- Turned by hand, this changes a 3 bar sprayer from mist to jet. It must keep its setting and not leak.
- Datum: the flat end of the nozzle body's tip; distances run back from it.
- Tip: 4.8 mm across for 5 mm, then up to 7.4 mm. Two grooves and a 2.4 mm swirl chamber are cut in its end, and liquid arrives from a cross hole 8.4 mm back.
- A 7 x 1.5 O-ring sits on a 7.1 mm seat, 17.5 to 19 mm back, in front of a 9 mm shoulder.
- A collar, open at the front 32.5 mm back and 16.2 mm inside, has its floor at 46.5 mm. About 35 mm back it has two thread lugs on one 2.5 mm helix, 13.8 mm across their crests.
- Home: the cap rests on the tip. Jet: up to two turns out.
- Liquid is strained to 0.4 mm. Wet fingers.
- Number a year: 200,000.

The seal and the hold on the setting can be the same ring. I bore the cap to about 9.6 mm there, which squeezes the cord some 18% at home and about 15% two turns out. That is more than a sliding ring needs, and its friction keeps the cap where it is left. A step in the bore shuts the ring in when the cap is home.

The flat floor closes the tip's grooves, so the liquid must spin before it leaves. The orifice is 0.8 mm, twice the largest grit. Backed out, the floor clears the tip and liquid goes straight through.

A 12 mm sleeve, 13.4 mm across, reaches into the collar. Its outside thread is 15.7 mm over the crest and overlaps the lugs by about 0.95 mm; pressure pulls with only 0.3 x 72 = 22 N.

Moulded in PP, the bore comes from a stepped core that ends in the orifice pin, and two jaws form the thread. Twelve flutes help wet fingers.

The part in CadQuery (millimetres):

```python
"""Nozzle cap. Its shoulder, at z = 0, stands just clear of the collar. Screwed home, the step in its bore shuts the ring in.

z points forward; with the cap home, the datum (the tip's flat end) is at z = 32.2.
CAP_Z, CAP_LUG_Z, TIP_SEAT_Z and TIP_Z are measured forward from a plane 49.5 mm behind the datum.
"""

import cadquery as cq

DRAFT = 1
GLAND_L = 2.3
TIP_GAP = 1.25
LEAD_L, LEAD_W = 1.2, 0.45  # the lead-in at the sleeve's mouth, about 23 degrees as drawn
CAP_Z, CAP_L, CAP_R, CAP_FLUTES, FLUTE_Z = 17.3, 34.7, 8.6, 12, 12
CAP_PITCH = 2.5
CAP_LUG_Z = 13.5
SLEEVE_R, SLEEVE_BORE, SLEEVE_L = 6.7, 10.2, 12
CAP_THREAD = [(6.4, -0.75), (7.85, -0.2), (7.85, 0.2), (6.4, 0.75)]
TIP_Z = 49.5
TIP_SEAT_D = 7.1
TIP_SEAT_Z = 30.5
ORIFICE = 0.8


def turned(*corners):
    """A half section of (radius, height) corners, revolved about Z."""
    return cq.Workplane("XZ").polyline(corners).close().revolve(360, (0, 0, 0), (0, 1, 0))


def thread(section, pitch, z, start, end, ramps, point=0.2):
    """A helix between two angles, z high at +X. Over the ramps its ends shrink to 75% of the section's height and to the share "point" of its thickness."""
    root, middle = section[0][0], (section[1][1] + section[2][1]) / 2

    def profile(angle):
        full = min(1, (angle - start) / ramps[0], (end - angle) / ramps[1])
        corners = [(root + (r - root) * (0.75 + 0.25 * full), 0, middle + (h - middle) * (point + (1 - point) * full)) for r, h in section]
        place = cq.Location((0, 0, z + pitch * angle / 360), (0, 0, 1), angle)
        return cq.Wire.makePolygon([cq.Vector(*corner) for corner in corners], close=True).moved(place)

    first, last = start + ramps[0], end - ramps[1]
    count = int((last - first) // 180) + 1
    joints = [start, *(first + (last - first) * k / count for k in range(count + 1)), end]
    steps = [max(4, int(b - a) // 10) for a, b in zip(joints, joints[1:])]
    return cq.Workplane("XY").newObject(
        [cq.Solid.makeLoft([profile(a + (b - a) * k / n) for k in range(n + 1)]) for a, b, n in zip(joints, joints[1:], steps)]
    )


bore, seal, step, floor = SLEEVE_BORE / 2, TIP_SEAT_D / 2 + TIP_GAP, TIP_SEAT_Z + GLAND_L - CAP_Z, TIP_Z - CAP_Z

cap = turned(
    (bore + LEAD_W, -SLEEVE_L), (SLEEVE_R, -SLEEVE_L), (SLEEVE_R, 0), (CAP_R, 0), (CAP_R - 0.45, 24.5), (7.6, 26.5), (6.5, 27.5), (6, 30.5), (4.6, 32),
    (4.1, CAP_L - 0.7), (3.3, CAP_L), (1.8, CAP_L), (ORIFICE / 2, floor + 1), (ORIFICE / 2, floor), (2.95, floor), (3.05, 28), (4, 27), (4.15, step + 0.2),
    (seal - 0.03, step), (bore - 0.05, LEAD_L - SLEEVE_L),
)
cap = cap.union(thread(CAP_THREAD, CAP_PITCH, CAP_LUG_Z - CAP_Z, -1030, 300, (60, 30), point=0.6))

flute = turned((0, FLUTE_Z - 1), (1.1, FLUTE_Z), (1.3, 28), (0, 28)).rotate((0, 0, 0), (0, 1, 0), -DRAFT)
flutes = cq.Workplane("XY").polarArray(CAP_R + 0.4, 0, 360, CAP_FLUTES).eachpoint(lambda loc: flute.val().moved(loc))

result = cap.cut(flutes)
```
